Between a robot's elbow and its wrist we need a link 341 mm long, face to face, that rolls about its own axis. All positions count from the rear face and that axis.

At the rear it takes a spindle: 120 mm spigot entering 3 mm, eight M8 on 100 mm, one 6 mm pin 50 mm to the side. At the front the wrist is held by four M8 at y ±38, z ±49, driven from the elbow side, with 6 mm pins at z ±50. A 30 mm drive tube spins along the middle. Its front end runs in a 25 × 37 × 7 bearing, seated 330 to 337 mm from the rear face, with a 28 × 35 × 5 grease seal behind it. Two turning screw heads, 7 mm across, stand 4 mm proud of the wrist's face at y ±48; the 16 mm washers under them turn flush with that face.

Peak bending is 600 N m at the rear, falling to 200 at the front; peak torque 95 N m. It is hosed daily. We build 500 a year.

Every kilogram here is lifted by two other axes, so the link is a hollow aluminium casting, A356, poured in sand lying down round one core. The ends are machined afterwards.

It starts as a collar 144 mm across, to cover the 120 mm spigot and its screws, and narrows to an 82 mm waist. Toward the front it widens again to meet the wrist. The thinnest wall is about 7 mm. Near mid-length, 420 N m on a section of 86 mm outside and 72 mm inside gives 13 MPa. Two pockets in the front face, 20 mm across and 6 mm deep, clear the turning screw heads and their washers.

The front end closes in round the tube to hold bearing and seal in stepped bores, cut from the front face. The bearing's bore is 0.6 mm deeper than the bearing needs: the aluminium link grows more with heat than the steel tube, and the bore's floor must not come to press on the bearing. The wrist's screws lie in four open channels, which let a key in from behind and leave 14 mm of metal under their heads.

The part in CadQuery (millimetres):

```python
"""Forearm. x runs along its axis toward the wrist; the rear face lies at x = 309, the front face at x = 650."""

import math
import cadquery as cq

PITCH = {3: 0.5, 4: 0.7, 5: 0.8, 6: 1, 8: 1.25, 10: 1.5, 12: 1.75, 16: 2}
CLEAR = {3: 3.4, 4: 4.5, 5: 5.5, 6: 6.6, 8: 9, 10: 11, 12: 13.5, 16: 18}
LEAD = 0.5  # lead-in chamfer
LUG_DRAFT = 2


def polar(radius, angle):
    return (radius * math.cos(math.radians(angle)), radius * math.sin(math.radians(angle)))


def circle_of(pcd, count):
    """Points on a pitch circle: so many evenly, half a step off the first axis."""
    return [polar(pcd / 2, (k + 0.5) * 360 / count) for k in range(count)]


def grid(firsts, seconds):
    return [(a, b) for a in firsts for b in seconds]


def drawn_in(corners, inset):
    """The corners of a convex, anticlockwise outline, `inset` further in."""
    points = [cq.Vector(c[0], c[1]) for c in corners]
    inward = [cq.Vector(a.y - b.y, b.x - a.x).normalized() for a, b in zip(points, points[1:] + points[:1])]
    return [p + (m + n) * (inset / (1 + m.dot(n))) for p, m, n in zip(points, inward[-1:] + inward, inward)]


def outline(corners, inset=0):
    """A wire through corners (u, v) or (u, v, radius)."""
    points = drawn_in(corners, inset) if inset else [cq.Vector(c[0], c[1]) for c in corners]
    bends = []
    for a, b, c, corner in zip(points[-1:] + points, points, points[1:] + points[:1], corners):
        if len(corner) == 2:
            bends.append([b])
            continue
        r, u, v = corner[2], (a - b).normalized(), (c - b).normalized()
        half = u.getAngle(v) / 2
        reach = r / math.tan(half)
        bends.append([b + u * reach, b + (u + v).normalized() * (r / math.sin(half) - r), b + v * reach])
    edges = []
    for bend, following in zip(bends, bends[1:] + bends[:1]):
        if len(bend) > 1:
            edges.append(cq.Edge.makeThreePointArc(*bend))
        edges.append(cq.Edge.makeLine(bend[-1], following[0]))
    return cq.Wire.assembleEdges(edges)


def oblong(u0, u1, v0, v1, radius):
    return outline([(u0, v0, radius), (u1, v0, radius), (u1, v1, radius), (u0, v1, radius)])


def spun(profile):
    """The solid that a profile of (x, radius) or (x, radius, corner radius) sweeps about x."""
    return cq.Workplane(obj=outline(profile)).toPending().revolve(360, (0, 0, 0), (1, 0, 0))


def facets(plane, rows):
    """A creased body through rows (level, wire)."""
    base = cq.Location(cq.Plane.named(plane))
    return cq.Solid.makeLoft([wire.moved(base * cq.Location((0, 0, level))) for level, wire in rows], True)


def bore(x, into, d, depth):
    """A bore on the axis with a lead-in chamfer; it runs from x toward `into` (1 or -1)."""
    r, end = d / 2, x + into * depth
    return spun([(x, 0), (x, r + LEAD), (x + into * LEAD, r), (end, r), (end, 0)])


def drill(into, d, depth):
    return spun([(0, 0), (0, d / 2), (into * depth, d / 2), (into * (depth + 0.3 * d), 0)])


def tap(into, d, depth):
    """A threaded hole, with the tap drill's hole under it."""
    core, deep = round(d - PITCH[d] + 0.01, 1), depth + 2.5 * PITCH[d]
    return spun([(0, 0), (0, d / 2), (into * depth, d / 2), (into * depth, core / 2), (into * deep, core / 2), (into * (deep + 0.3 * core), 0)])


def section(x, half, high, power):
    """The outline across X at x: 2 x half wide and 2 x high; power says how full it is (2: an ellipse)."""
    edges = []
    for rise in (high, -high):
        fine = []
        for k in range(401):
            t = k * math.pi / 400
            up = abs(math.sin(t)) ** (2 / power) if 0 < k < 400 else 0
            fine.append(cq.Vector(x, half * math.copysign(abs(math.cos(t)) ** (2 / power), math.cos(t)), rise * up))
        run = [0]
        for a, b in zip(fine, fine[1:]):
            run.append(run[-1] + (b - a).Length)
        points = [fine[0]]
        for k in range(1, 12):
            s = run[-1] * k / 12
            i = max(j for j, length in enumerate(run) if length <= s)
            points.append(fine[i] + (fine[i + 1] - fine[i]) * ((s - run[i]) / (run[i + 1] - run[i])))
        points.append(fine[-1])
        ends = [cq.Vector(0, 0, math.copysign(run[-1] / 12, sign * rise)) for sign in (1, -1)]
        edges.append(cq.Edge.makeSpline(points, tangents=ends, parameters=list(range(13)), scale=False))
    return cq.Wire.assembleEdges(edges)


def even(rows):
    """Rows at even steps, on curves that pass through the given ones and never overshoot them."""
    steps = [math.hypot(b[0] - a[0], max(abs(v - u) for u, v in zip(a[1:3], b[1:3]))) for a, b in zip(rows, rows[1:])]
    rates = [[(v - u) / h for u, v in zip(a, b)] for a, b, h in zip(rows, rows[1:], steps)]
    slopes = [rates[0], *([2 * p * q / (p + q) if p * q > 0 else 0 for p, q in zip(a, b)] for a, b in zip(rates, rates[1:])), rates[-1]]
    out, count = [], min(max(round(sum(steps) / 15), 20), 56)
    for i in range(count):
        s, k = i * sum(steps) / (count - 1), 0
        while k < len(steps) - 1 and s > steps[k]:
            s, k = s - steps[k], k + 1
        t, h = s / steps[k], steps[k]
        out.append([(1 + 2 * t) * (1 - t) ** 2 * a + t * (1 - t) ** 2 * h * p + t * t * (3 - 2 * t) * b + t * t * (t - 1) * h * q
                    for a, b, p, q in zip(rows[k], rows[k + 1], slopes[k], slopes[k + 1])])
    return out


def flowing(rows):
    """A smooth solid along X through rows (x, half width, half height, fullness)."""
    return cq.Solid.makeLoft([section(*row) for row in even(rows)])


NOSE_END = 307
FORE_START, WRIST_SEAT, WRIST_SEAM = NOSE_END + 2, 636, 650
FORE_ROWS = [(FORE_START, 72, 72, 2), (326, 71, 71, 2), (340, 61, 61, 2), (356, 49, 49, 2), (385, 46, 46, 2), (460, 43, 43, 2), (560, 41, 41, 2),
             (586, 43, 43, 2.1), (612, 58, 55, 2.7), (640, 73, 64, 3.2)]
SPINDLE_SCREWS, SPINDLE_DOWEL = circle_of(100, 8), (50, 0)
WRIST_SCREWS, WRIST_DOWELS = grid((-38, 38), (-49, 49)), grid((0,), (-50, 50))
LAY_Y = 48  # the turning screw heads, either side of the link's axis
LAY_AT = grid((-LAY_Y, LAY_Y), (0,))
FLOAT = 0.6  # behind the free bearing of a shaft, for tolerances and heat
TRACK_SEAL_D = 35
INNER_SEAL_W = 5
FRONT_BEARING = WRIST_SEAM - 11
FRONT_SEAL = FRONT_BEARING - 1 - INNER_SEAL_W


def wrist_section(ridge=80, flank=77, top=58, high=66, inset=0):
    side = [(top, -high, 15), (flank, -16, 20), (ridge, 0, 20), (flank, 16, 20), (top, high, 15)]
    return outline(side + [(-y, -z, r) for y, z, r in side], inset)


def forearm_skin():
    skin = cq.Workplane(obj=flowing(FORE_ROWS))
    skin = skin.union(cq.Workplane(obj=facets("YZ", [
        (630, wrist_section(inset=11)),
        (638, wrist_section(inset=0.5)),
        (WRIST_SEAM, wrist_section(inset=0.5)),
    ])))

    # pad and pip on top
    pad = [(570, -16, 4), (604, -16, 4), (604, 16, 4), (570, 16, 4)]
    spread = (47 - 34) * math.tan(math.radians(LUG_DRAFT))
    skin = skin.union(cq.Workplane(obj=facets("XY", [(34, outline(pad, -spread)), (47, outline(pad))])))
    pip = cq.Solid.makeCone(5 + 8 * math.tan(math.radians(5)), 5, 8, cq.Vector(560, 0, 37))
    skin = skin.union(cq.Workplane(obj=pip).faces(">Z").edges().fillet(1.5))

    for y, z in WRIST_SCREWS:  # channels to the wrist's screws
        sign = 1 if z > 0 else -1
        skin = skin.cut(cq.Workplane(obj=facets("XY", [
            (sign * 41, oblong(590, WRIST_SEAT - 3, y - 8, y + 8, 3)),
            (sign * 70, oblong(589, WRIST_SEAT - 2, y - 9, y + 9, 3)),
        ])))
    return skin


def forearm_room():
    return spun([(FORE_START - 8, 0), (FORE_START - 8, 38), (385, 38, 50), (570, 33, 20), (610, 33, 10), (628, 15), (WRIST_SEAM + 8, 15), (WRIST_SEAM + 8, 0)])


skin = forearm_skin()
room = forearm_room()
piece = skin.cut(room)

# seats
piece = piece.cut(bore(FORE_START, 1, 120, 3))
piece = piece.cut(cq.Workplane("YZ", origin=(WRIST_SEAM, 0, 0)).pushPoints(LAY_AT).circle(10).extrude(-6))
piece = piece.cut(bore(WRIST_SEAM, -1, 37, WRIST_SEAM - FRONT_BEARING + FLOAT))
piece = piece.cut(bore(FRONT_BEARING - FLOAT, -1, TRACK_SEAL_D, FRONT_BEARING - FLOAT - FRONT_SEAL))
piece = piece.cut(cq.Workplane("YZ", origin=(FRONT_SEAL, 0, 0)).circle(33 / 2).extrude(-8))
for sign in (1, -1):
    piece = piece.cut(
        cq.Workplane("XY", origin=(0, 0, sign * 41.5))
        .pushPoints(grid((WRIST_SEAT - 5.5,), (-38, 38)))
        .slot2D(24, 11, 90)
        .extrude(sign * 28)
    )

# A notch that lines up with one on the next link when the axis is at zero; the turn counters are set there.
piece = piece.cut(cq.Workplane("XY", origin=(FORE_START + 6, 0, -76)).slot2D(16, 4).extrude(5.5))

# holes
for x, tool, places in (
    (FORE_START + 3, tap(1, 8, 18), SPINDLE_SCREWS),
    (FORE_START + 3, drill(1, 6, 10), [SPINDLE_DOWEL]),
    (WRIST_SEAM, drill(-1, CLEAR[8], 16), WRIST_SCREWS),
    (WRIST_SEAM, drill(-1, 6, 10), WRIST_DOWELS),
):
    for y, z in places:
        piece = piece.cut(tool.translate((x, y, z)))

result = piece
```
